The 48 V switchgear of a driverless vehicle is to be mounted and wired on the bench, then lowered into the vehicle as one. Design its base, 12 a year.

Datum: the middle of four M5 threads in the vehicle's floor, 670 mm apart in x and 350 mm in y.

Each device has two 5.5 mm holes in 5 mm feet:
- Spaced in y about y = 100: main fuse at x = 270, 74 mm apart; isolator at x = 110, 104 mm; contactors at x = -10, -100, -190 and -280, 90 mm.
- Spaced in x: fuse distributor about (-150, -130), 354 mm; busbar about (-132, -45), 354 mm; converter about (200, -80), 214 mm; fuse block about (200, 2), 134 mm.

The devices weigh 7.4 kg. The converter sheds about 60 W through its foot. The way in is a hatch of 750 x 480 mm. Once fitted, the underside can't be reached.

Since the underside is out of reach, every device is screwed from above into threads in the plate itself: twenty M5 holes, two for each of ten devices. A plate 10 mm thick holds each screw without nuts or inserts.

I choose aluminium 6061-T6. It spreads the converter's 60 W over the whole plate and into the floor, and at 0.70 x 0.38 x 0.010 m it weighs 7.2 kg, against about 21 kg in steel. With its devices the panel comes to under 15 kg, so one person can lower it.

The outline is 700 x 380 mm, 15 mm beyond the floor screws on every side, and passes the hatch with 50 mm to spare in length. The four corner holes are 5.5 mm, for screws into the floor's threads.

The outline is laser cut with 5 mm corner radii, and the holes are drilled and tapped. No bending or milling is needed.

The model, in FreeCAD:

```python
"""Power plate."""

import FreeCAD as App
import Part
from FreeCAD import Vector

POWER_PLATE = (700, 380, 10)
POWER_BOLTS = (670, 350)
SWITCH_Y = 100
SWITCHGEAR = {"Main fuse": (270, (110, 50, 40), 90), "Isolator": (110, (80, 80, 70), 56)}  # place, case, stud pitch
CONTACTORS = (-10, -100, -190, -280)
CONTACTOR = (70, 66, 80)
BARS = {"Fuse distributor": ((-150, -130), (330, 70, 45)), "Busbar": ((-132, -45), (330, 30, 30))}  # plus and minus: place, case
SMALL_FUSES_AT, SMALL_FUSES = (200, 2), (110, 40, 40)
CONVERTER_AT, CONVERTER = (200, -80), (190, 100, 50)
EAR = 12
CLEAR = {3: 3.4, 4: 4.5, 5: 5.5, 6: 6.6, 8: 9, 10: 11, 12: 13.5, 16: 17.5}
SIDES = (-1, 1)


def grid(size, at=(0, 0)):
    """The corners of a rectangle of holes."""
    return [(at[0] + i * size[0] / 2, at[1] + j * size[1] / 2) for i in SIDES for j in SIDES]


def pair(span, at=(0, 0), along=0):
    """Two holes, along x (0) or y (1)."""
    return [(at[0] + s * span / 2 * (along == 0), at[1] + s * span / 2 * (along == 1)) for s in SIDES]


def holes(points, d, depth):
    """Cylinders for round holes through the plate."""
    return [Part.makeCylinder(d / 2, depth + 2, Vector(x, y, -1)) for x, y in points]


def ears(size, at=(0, 0), along=0):
    """The two fixing holes of a bought case."""
    return pair(size[along] + 2 * EAR, at, along)


POWER_HOLES = ([p for x, size, _ in SWITCHGEAR.values() for p in ears(size, (x, SWITCH_Y), 1)] + [p for x in CONTACTORS for p in ears(CONTACTOR, (x, SWITCH_Y), 1)]
               + [p for at, size in BARS.values() for p in ears(size, at)] + ears(CONVERTER, CONVERTER_AT) + ears(SMALL_FUSES, SMALL_FUSES_AT))


def drilled_plate(size, *patterns, radius=5):
    """A plate with round corners; each pattern is its places and their diameter."""
    plate = Part.makeBox(size[0], size[1], size[2], Vector(-size[0] / 2, -size[1] / 2, 0))
    plate = plate.makeFillet(radius, [e for e in plate.Edges if e.BoundBox.ZLength > size[2] / 2])
    return plate.cut([hole for points, d in patterns for hole in holes(points, d, size[2])])


def make_power_plate():
    return drilled_plate(POWER_PLATE, (grid(POWER_BOLTS), CLEAR[5]), (POWER_HOLES, 5))


result = make_power_plate()
Part.show(result)
```
